This panel closes the upper left side of a machine and lets its warm air out. Datum: y from the machine's middle, z from the floor.

Neighbouring covers leave a field of y = ±746, z = 939 to 1,421. Behind it the frame has M4 threads at y = ±700, z = 982 and 1,375; at y = −376 and 486, z = 982; and at y = 0, z = 1,375. Its members stand against the panel's back: posts beyond y = ±680, and 40 mm tubes centred on y = −376 and 486 below z = 1,005 and on y = 0 above z = 1,355. Between the two lower tubes a welded sheet tunnel for the boards ends 4 mm behind the panel's outer face; its roof, 2 mm thick, spans 822 mm with its underside at z = 943. A cable chain that follows the gantry rolls to and fro 13 mm behind the same face, at y = −534 to 5 and z = 1,200 to 1,348.

Two fans lower down blow in through 177 cm² together. A 2 kg sheet guard hangs outside on three M4 screws at y = −275, 55 and 385, z = 962. The panel comes off for service. 150 a year.

A 1.5 mm steel sheet, laser cut and bent, 1,490 x 478 mm. That leaves 1 mm to the pillars and 2 mm to the covers above and below.

Air must leave more easily than it comes in. Four groups of eight slots, each 124 x 6 mm and 14 mm apart, open about 236 cm² against the fans' 177. They are centred on z = 1,222, well above the fans. Six wider slots to a group would pass as much air, but behind a slot 8 mm wide ISO 13857 asks for 20 mm to anything that moves, and the cable chain runs at 13 mm. Behind one of 6 mm, 10 mm is enough.

So large a sheet would drum, so its long edges are turned in by 14 mm. The lips stop 6 mm short of every post and tube: two pieces along the top, one along the bottom. The bottom one reaches in under the tunnel's roof. At z = 943 the roof leaves it only 0.5 mm, and sags by about 1.3 mm under its own weight, so the two collide. The frame's designer is therefore asked to raise the roof by 3 mm, to z = 946 underneath; about 2.2 mm then remain below the sagging roof.

Seven plain holes meet the frame's threads, so the panel lifts off after seven screws. Three more take pressed-in M4 nuts for the guard, which lie close above the stiff lower lip.

The part in build123d (millimetres):

```python
"""Left upper side."""

from build123d import *

THREAD = {2: (0.4, 1.6, 2.4, 4.4), 3: (0.5, 2.5, 3.4, 6), 4: (0.7, 3.3, 4.5, 8), 5: (0.8, 4.2, 5.5, 10), 6: (1, 5, 6.6, 11),
          8: (1.25, 6.8, 9, 15), 10: (1.5, 8.5, 11, 18), 24: (3, 21, 26, 40)}  # pitch, tap drill, clearance, counterbore
CLINCH = {4: (5.4, 7.9, 2), 5: (6.4, 8.7, 2), 6: (8.7, 11, 4)}  # shank, body and its height
HALF_WIDTH = 790
SKIN = 1.5
PILLAR_RETURN = 746
GAP = 1
SIDE_SEAM, ROOF_SEAM, LIP = 940, 1420, 14
OUTER_SCREW_Y = 795
SIDE_SCREW_Y = 700
SIDE_SCREW_Z = (148, 898, 982, 1375)
VENT_Y, VENT_Z, VENT_COUNT, VENT_PITCH, VENT = (-520, -150, 150, 520), 1222, 8, 14, (124, 6)  # no wider: the cable chain runs 13 behind the outer face
OPENING_Y = (-320, 430)
GUARD_SCREW_Z = 962
POST_Y = (OUTER_SCREW_Y + SIDE_SCREW_Y) / 2
POST_WIDE = 135
JAMB_Y = (-376, 486)
RIGHT = (1, 0, 0)
BACK = (0, 1, 0)
UP = (0, 0, 1)
DOWN = (0, 0, -1)
CUT, BOTH, FOOTED = Mode.SUBTRACT, (-1, 1), (Align.CENTER, Align.CENTER, Align.MIN)


def mid(size, centre=0):
    return centre - size / 2, centre + size / 2


def row(count, pitch, centre=0):
    return [centre + (k - (count - 1) / 2) * pitch for k in range(count)]


def grid(xs, ys, zs):
    listed = lambda v: v if isinstance(v, (list, tuple)) else [v]
    return [(x, y, z) for x in listed(xs) for y in listed(ys) for z in listed(zs)]


def facing(points, way):
    """A place at each point, with its z along way."""
    return [Plane(p, x_dir=BACK if abs(way[0]) == 1 else RIGHT, z_dir=way).location for p in points]


def across(axis, at):
    """The sketch plane square to an axis; its coordinates are y z, x z or x y."""
    return {"x": Plane.YZ.offset(at), "y": Plane.XZ.offset(-at), "z": Plane.XY.offset(at)}[axis]


def outline(plane, corners):
    """A closed sketch; a corner with a third number is rounded by it."""
    with BuildSketch(plane) as sketch:
        Polygon(*[c[:2] for c in corners], align=None)
        for c in corners:
            if len(c) > 2 and c[2]:
                fillet(sketch.vertices().sort_by_distance((c[0], c[1], 0))[0], c[2])
    return sketch.sketch


def oblong(u, v, r=0):
    return [(u[0], v[0], r), (u[1], v[0], r), (u[1], v[1], r), (u[0], v[1], r)]


def prism(axis, span, corners, mode=Mode.ADD):
    extrude(outline(across(axis, min(span)), corners), abs(span[1] - span[0]), dir={"x": RIGHT, "y": BACK, "z": UP}[axis], mode=mode)


def block(x, y, z, mode=Mode.ADD, r=0, axis="z"):
    """A box between pairs of coordinates; r rounds its edges along the axis."""
    span, u, v = {"x": (x, y, z), "y": (y, x, z), "z": (z, x, y)}[axis]
    prism(axis, span, oblong(sorted(u), sorted(v), r), mode)


def rods(points, way, d, length, mode=Mode.ADD):
    with Locations(*facing(points, way)):
        Cylinder(d / 2, length, align=FOOTED, mode=mode)


def holes(points, way, d, depth):
    rods(points, way, d, depth, CUT)


def screw_holes(points, way, m, depth, sink=0):
    """Clearance holes, counterbored by sink."""
    holes(points, way, THREAD[m][2], depth)
    if sink:
        holes(points, way, THREAD[m][3], sink)


def slots(points, way, length, width, depth, angle=0):
    with BuildSketch(*facing(points, way)) as sketch:
        SlotOverall(length, width, rotation=angle)
    extrude(sketch.sketch, depth, dir=way, mode=CUT)


def bend(start, end, out, up, t, leg=0):
    """A square bend of inner radius t on the edge start-end of a sheet's outer face, which ends toward out; a leg rises from it."""
    start, end, out, up = (Vector(v) for v in (start, end, out, up))
    with BuildSketch(Plane(start, x_dir=out, z_dir=out.cross(up))) as section:
        with Locations((0, 2 * t)):
            Circle(2 * t)
            Circle(t, mode=CUT)
        Rectangle(2 * t, 2 * t, align=Align.MIN, mode=Mode.INTERSECT)
        if leg:
            with Locations((t, 2 * t)):
                Rectangle(t, leg - 2 * t, align=Align.MIN)
    extrude(section.sketch, (end - start).length, dir=(end - start).normalized())


def flange(start, end, out, up, t, leg):
    """A lip along part of a sheet's edge start-end, with a relief on each side."""
    start, end, out, up = (Vector(v) for v in (start, end, out, up))
    along = (end - start).normalized()
    block(*zip(start - along * t - out * 2 * t, end + along * t + up * t), CUT)
    bend(start - out * 2 * t, end - out * 2 * t, out, up, t, leg)


def mirrored(values):
    return sorted({s * v for v in (values if isinstance(values, (list, tuple)) else [values]) for s in BOTH})


POST_IN = POST_Y - POST_WIDE / 2
GUARD_YS = row(3, 330, sum(OPENING_Y) / 2)


def side_points(s, upper):
    low, high = SIDE_SCREW_Z[2:] if upper else SIDE_SCREW_Z[:2]
    return grid(s * HALF_WIDTH, mirrored(SIDE_SCREW_Y), (low, high)) + grid(s * HALF_WIDTH, JAMB_Y, low if upper else high) + [(s * HALF_WIDTH, 0, high if upper else low)]


s = -1

x, inward, low, high = s * HALF_WIDTH, (-s, 0, 0), SIDE_SEAM + GAP, ROOF_SEAM - GAP
with BuildPart() as panel:
    block((x, x - s * SKIN), mid(2 * (PILLAR_RETURN - GAP)), (low, high))
    for way in BOTH:
        flange((x, way * 26, high), (x, way * (POST_IN - 6), high), UP, inward, SKIN, LIP)
    flange((x, JAMB_Y[0] + 26, low), (x, JAMB_Y[1] - 26, low), DOWN, inward, SKIN, LIP)
    slots(grid(x, VENT_Y, row(VENT_COUNT, VENT_PITCH, VENT_Z)), inward, *VENT, SKIN)
    screw_holes(side_points(s, True), inward, 4, SKIN)
    holes(grid(x, GUARD_YS, GUARD_SCREW_Z), inward, CLINCH[4][0], SKIN)

result = panel.part
```
